Design the bracket that stiffens the right-angled corners of a field robot's slotted aluminium frame.

- It sits inside the corner, on two faces at 90°. Distances run from the corner along each face.
- The faces are up to 80 mm wide, with slots 20 mm either side of the middle.
- M8 screws or nuts, up to 18 mm across, go in at 60 mm in both slots. Where a face has only one slot, they go in at 29 and 60 mm in that one.
- The same bracket must fit every corner, either way round.
- The corner moment is up to 209 N m, in either direction.
- Screws are driven from the open side.
- Outdoor use; 80 a year.

With two screws at 60 mm, 209 N m that opens the corner pulls 209/0.06 = 3.5 kN, or 1.7 kN on each. With one slot, the outer screw takes about 2.8 kN. A plain 6 mm angle would see 209,000/(78 x 6²/6) = 450 MPa and bend open, so the two legs need side walls between them.

That shape suits a sand casting in A356. The legs are 6 mm thick and about 76 mm long, and 5 mm cheeks close both sides. The inside stays open for screws and key. It is 78 mm wide at the open side and tapers by 1.5° a side, so that the pattern draws. The inner corners have 3 mm fillets.

The two seats are milled, since they set the right angle. Each has two 9 mm holes at 60 mm and two slots, 21 x 9, around 29 mm. Both seats are alike, so the bracket fits either way round.

A moment that closes the corner tips the bracket on its toes, 76 mm out. Two screws at 60 mm then have a lever of only 16 mm and take 209/0.016 = 13 kN, or 6.5 kN each, which is too much for the slots. So a face with two slots needs screws at 29 mm as well, four in all: the inner ones then take 2.0 kN each. With one slot, the inner screw takes about 4.0 kN, which the profile must be rated for.

CAD program (CadQuery, mm):

```python
"""Corner bracket."""

import math
import cadquery as cq

PITCH = 40  # 40 series, slot 8
PLATE_T = 6
M8_CLEAR = 9
BRACKET_LEG, BRACKET_W, BRACKET_CHEEK, BRACKET_TOE, BRACKET_HOLE, BRACKET_SLOT, BRACKET_SLOT_L = 76, 78, 5, 10, 60, 29, 21
BRACKET_DRAFT, BRACKET_FILLET = 1.5, 3


def cos(degrees):
    return math.cos(math.radians(degrees))


def tan(degrees):
    return math.tan(math.radians(degrees))


BRACKET_H = (BRACKET_LEG + BRACKET_TOE) * cos(45)  # the heel stands on z, the open side lies on z = 0
BRACKET_FACES = [cq.Plane(origin=(0, 0, BRACKET_H), xDir=(s * cos(45), 0, -cos(45)), normal=(s * cos(45), 0, cos(45))) for s in (1, -1)]


def bracket_body(stock=0):
    """The corner bracket's outside, with stock on its two seats."""
    heel, reach, lean = BRACKET_H + stock / cos(45), BRACKET_LEG * cos(45), tan(BRACKET_DRAFT)
    toe = (heel - reach) / (1 - lean)
    side = (
        cq.Workplane("XZ")
        .polyline([(-reach, 0), (reach, 0), (heel - toe, toe), (0, heel), (toe - heel, toe)])
        .close()
        .extrude(BRACKET_W / 2, both=True)
    )
    front = (
        cq.Workplane("YZ")
        .polyline([(-BRACKET_W / 2, 0), (BRACKET_W / 2, 0), (BRACKET_W / 2 - heel * lean, heel), (heel * lean - BRACKET_W / 2, heel)])
        .close()
        .extrude(BRACKET_LEG, both=True)
    )
    return side.intersect(front)


def bracket_pocket():
    room, heel, lean = BRACKET_H - PLATE_T / cos(45), BRACKET_H, tan(BRACKET_DRAFT)
    half = BRACKET_W / 2 - BRACKET_CHEEK
    side = (
        cq.Workplane("XZ")
        .polyline([(-room - 1, -1), (room + 1, -1), (0, room)])
        .close()
        .extrude(BRACKET_W / 2, both=True)
    )
    front = (
        cq.Workplane("YZ")
        .polyline([(-half - lean, -1), (half + lean, -1), (half - heel * lean, heel), (heel * lean - half, heel)])
        .close()
        .extrude(BRACKET_LEG, both=True)
    )
    return side.intersect(front).edges("not <Z").fillet(BRACKET_FILLET)


bracket = bracket_body().cut(bracket_pocket())
for face in BRACKET_FACES:
    holes = (
        cq.Workplane(face)
        .pushPoints([(BRACKET_HOLE, s * PITCH / 2) for s in (-1, 1)])
        .circle(M8_CLEAR / 2)
        .extrude(-PLATE_T - 1)
    )
    slots = (
        cq.Workplane(face)
        .pushPoints([(BRACKET_SLOT, s * PITCH / 2) for s in (-1, 1)])
        .slot2D(BRACKET_SLOT_L, M8_CLEAR)
        .extrude(-PLATE_T - 1)
    )
    bracket = bracket.cut(holes).cut(slots)

result = bracket
```
